Base of a reusable surgical instrument whose tip is worked by cables. Datum: the shaft's axis is z = 0, and x runs up along it.

- It slides on to an adapter at z = −14 mm. Its lower end enters a slot 26.4 mm wide and 5.2 mm high, from x = 5.9 to 9.7. Above x = 101 its edges run between guides 70.4 mm apart and under their lips, which are 64.4 mm apart and also leave 5.2 mm of height.
- Four capstans at x = 64 and 94, y = ±19, in 15 × 4 mm bearings.
- The 8 mm shaft turns in a 16 × 5 mm bearing near x = 14. The cables pull it upward with up to 400 N. A 1.5 mm pin at y = 0, z = −7, parallel to the shaft, stops its roll: it reaches from x = 19.3 to 24.3.
- 2 mm idler pins at (48, ±3.8) and (35.7, −12.4). The idlers are 0.7 mm thick: two at y = −3.8 and four at y = 3.8, stacked about z = 0, and on the third pin one each at z = ±5.825. An 8 mm release button at (79, 0).
- The cover rests at z = 9 mm, with M3 screws at (52, ±23) and (103, 0).
- Two M2 screws a side, at x = 50 and 56, hold latches.
- Washed and steamed. 60 a year.

Cable tension never stops, and steam softens plastics, so the chassis is metal. It is milled from 6061-T6 bar, which also keeps bearing seats and idler posts in one piece. Bare, it would corrode in alkaline wash water and beside the stainless bearings and pins, so it is anodised after milling, 10 µm thick and sealed, with the pin holes plugged. The plugged holes stay bare, so the pins are set in epoxy that stands steam, which also fills the holes' open ends. The layer narrows each bearing seat by about 0.01 mm, which leaves 0.04 mm of its play. Alkaline detergent attacks the layer too, so the instrument's instructions must allow neutral detergent only.

The plate is 5 mm thick, to slide under hook and guides with 0.2 mm of play. A 9 mm long block at the lower end holds the shaft's bearing. Behind it the plate is about 29 mm wide, and the pull acts 11.5 mm above its middle: 400 × 11.5 / 121 + 400 / 145 = 41 MPa. That is well within the alloy's strength.

Each capstan bearing sits 4 mm deep on a 1 mm ledge. Three pillars carry the cover, so its height above the idler posts comes from milled faces. Only the ears at the upper end widen to 70 mm. The sides ahead of them stay at 62 mm, leaving room for the latches.

The part in FreeCAD (millimetres):

```python
"""Instrument chassis, anodised 10 µm and sealed. Metal, because it bears the cables' pull for the instrument's life, and in steam: 180 N move its nose 0.04 mm."""

import math
import FreeCAD as App
import Part
from FreeCAD import Vector

DISCS = [(x, y) for x in (64, 94) for y in (-19, 19)]
ADAPTER_TOP = -14
RELEASE_AT = [(79, 0)]
WRIST_PIN = 2
CHASSIS_TOP = -9
HOUSING_SCREWS = [(52, -23), (52, 23), (103, 0)]
CABLE_D = 0.45
ROLL_DRUM_D = 11.2
IDLER_T = 0.7
IDLER_STACKS = {(48, -3.8): 2, (48, 3.8): 4}
ROLL_IDLERS = (35.7, -12.4)
ROLL_PIN = 1.5
ROLL_PIN_AT = (0, -7)
CHASSIS_HALF, EAR_HALF, TOE_AT, IDLER_PLAY = 31, 35, 6, 0.15
LATCH_SCREWS = [(50, -11.5), (56, -11.5)]
XY, YZ, XZ = App.Rotation(), App.Rotation(Vector(1, 1, 1), 120), App.Rotation(Vector(1, 0, 0), 90)
CENTRE = [(0, 0)]


def outline(points):
    """A face from corners (x, y) or (x, y, radius)."""
    runs = []
    for k, p in enumerate(points):
        here = Vector(*p[:2])
        back, on = ((Vector(*points[(k + s) % len(points)][:2]) - here).normalize() for s in (-1, 1))
        radius, half = p[2] if len(p) > 2 else 0, back.getAngle(on) / 2
        leg, middle = radius / math.tan(half), (back + on).normalize() * (radius / math.sin(half) - radius)
        runs.append((here + back * leg, here + middle, here + on * leg))
    edges = []
    for run, following in zip(runs, runs[1:] + runs[:1]):
        if (run[0] - run[2]).Length > 1e-6:
            edges.append(Part.Arc(*run).toShape())
        if (run[2] - following[0]).Length > 1e-6:
            edges.append(Part.LineSegment(run[2], following[0]).toShape())
    return Part.Face(Part.Wire(edges))


def rect(x0, x1, y0, y1, radius=0):
    return outline([(x0, y0, radius), (x1, y0, radius), (x1, y1, radius), (x0, y1, radius)])


def slab(face, low, high):
    """Extrudes an outline between two heights."""
    return face.translated(Vector(0, 0, low)).extrude(Vector(0, 0, high - low))


def discs(d, low, high, at=CENTRE, on=XY):
    """Cylinders between two heights over a plane."""
    axis = on.multVec(Vector(0, 0, 1))
    return [Part.makeCylinder(d / 2, high - low, on.multVec(Vector(x, y, low)), axis) for x, y in at]


def holes(part, d, low, high, at=CENTRE, on=XY):
    """Round holes. The 3 mm ones are tapped M3 and the latches' 2 mm ones M2; the idlers' 2 mm ones are reamed for pins, and plugged while the part is anodised."""
    return part.cut(discs(d, low, high, at, on))


def along(half):
    """The corners of a shape that is symmetric about the x axis, from those of its lower half."""
    return half + [(p[0], -p[1], *p[2:]) for p in half[::-1] if p[1]]


CHASSIS_PLAN = along([(TOE_AT, -12.6, 3), (28, -15, 10), (45, -CHASSIS_HALF, 5), (99, -CHASSIS_HALF, 6), (103, -EAR_HALF, 2), (112, -EAR_HALF, 2)])
NOSE_END = 23
NOSE_TOP = 11
NOSE_BORE = 11
ROLL_BEARING = 14
ROLL_SEAT = 16.05
CAPSTAN_SEAT = 15.05
TOP_BEARING = 9
ROLL_CABLES = (ROLL_DRUM_D + CABLE_D) / 2
IDLER_POSTS = {**{at: (count * IDLER_T + IDLER_PLAY) / 2 for at, count in IDLER_STACKS.items()}, ROLL_IDLERS: ROLL_CABLES + (IDLER_T + IDLER_PLAY) / 2}


def idler_post(x, y):
    return rect(x - 3, x + 3, math.copysign(1.6, y), math.copysign(7, y), 2)


chassis = slab(outline(CHASSIS_PLAN), ADAPTER_TOP, CHASSIS_TOP)
chassis = chassis.fuse(slab(rect(ROLL_BEARING, NOSE_END, -10.3, 10.3), CHASSIS_TOP, NOSE_TOP))
chassis = holes(chassis, NOSE_BORE, ROLL_BEARING, NOSE_END, on=YZ)
chassis = holes(chassis, ROLL_SEAT, ROLL_BEARING, ROLL_BEARING + 5, on=YZ)
chassis = holes(chassis, ROLL_PIN + 0.05, ROLL_BEARING, NOSE_END, [ROLL_PIN_AT], YZ)
chassis = holes(chassis, 13.4, ADAPTER_TOP, CHASSIS_TOP, DISCS)
chassis = holes(chassis, CAPSTAN_SEAT, CHASSIS_TOP - 4, CHASSIS_TOP, DISCS)
chassis = holes(chassis, 8.4, ADAPTER_TOP, CHASSIS_TOP, RELEASE_AT)
for at in IDLER_STACKS:
    chassis = chassis.fuse(slab(idler_post(*at), CHASSIS_TOP, -IDLER_POSTS[at]))
chassis = chassis.fuse(discs(6, CHASSIS_TOP, -IDLER_POSTS[ROLL_IDLERS], [ROLL_IDLERS]))
chassis = holes(chassis, WRIST_PIN, ADAPTER_TOP, 0, list(IDLER_POSTS))
chassis = chassis.fuse(discs(6.5, CHASSIS_TOP, TOP_BEARING, HOUSING_SCREWS))
chassis = holes(chassis, 3, TOP_BEARING - 8, TOP_BEARING, HOUSING_SCREWS)
for low in (-CHASSIS_HALF, CHASSIS_HALF - 6):
    chassis = holes(chassis, 2, low, low + 6, LATCH_SCREWS, XZ)

result = chassis.removeSplitter()
Part.show(result)
```
